An 8 mm ground steel rod leaves a pneumatic cylinder through a lip seal, and this bush steadies the rod and keeps the seal in its 12 mm seat against 50 N of air force. It lies in a 19 mm recess; from the recess floor, a retaining ring begins at 1.6 mm with its lugs reaching in to 5.9 mm from the axis, and a crosshead comes down to 5.0 mm. The crosshead is guided elsewhere, so side load is small; the bush must come out for service, and 2,000 are made a year.

Side load is small and grease may be scarce at the rod, so acetal will do: it runs on ground steel without scoring it. The bush is turned from rod, with bore, neck and rim in one chucking so that they run true.

A flange 18.9 mm across and 1.6 mm thick covers the seal's seat and lies under the retaining ring. It passes the 50 N to the ring, and nothing is pressed or glued, so ring, bush and seal all lift out.

A flange alone would guide the rod over only 1.6 mm. I therefore carry the bore up through the ring in a 10 mm neck, which passes inside the lugs with 0.9 mm to spare. The total height is 4.4 mm, 0.6 mm short of the crosshead. The bore is 8.1 mm.

CAD program (CadQuery, mm):

```python
"""Rod bush."""

import cadquery as cq

MOUTH = 0.2
ROD_D = 8.0
BUSH_SEAT_D = 19.0
BUSH_D, BUSH_H, BUSH_FLANGE_D, BUSH_FLANGE_T, BUSH_PLAY = 10.0, 4.4, BUSH_SEAT_D - 0.1, 1.6, 0.1

bush = (
    cq.Workplane("XY")
    .circle(BUSH_FLANGE_D / 2)
    .extrude(BUSH_FLANGE_T)
    .faces(">Z")
    .workplane()
    .circle(BUSH_D / 2)
    .extrude(BUSH_H - BUSH_FLANGE_T)
    .faces(">Z")
    .workplane()
    .hole(ROD_D + BUSH_PLAY)
    .faces("<Z or >Z")
    .edges()
    .chamfer(MOUTH)
)

result = bush
```
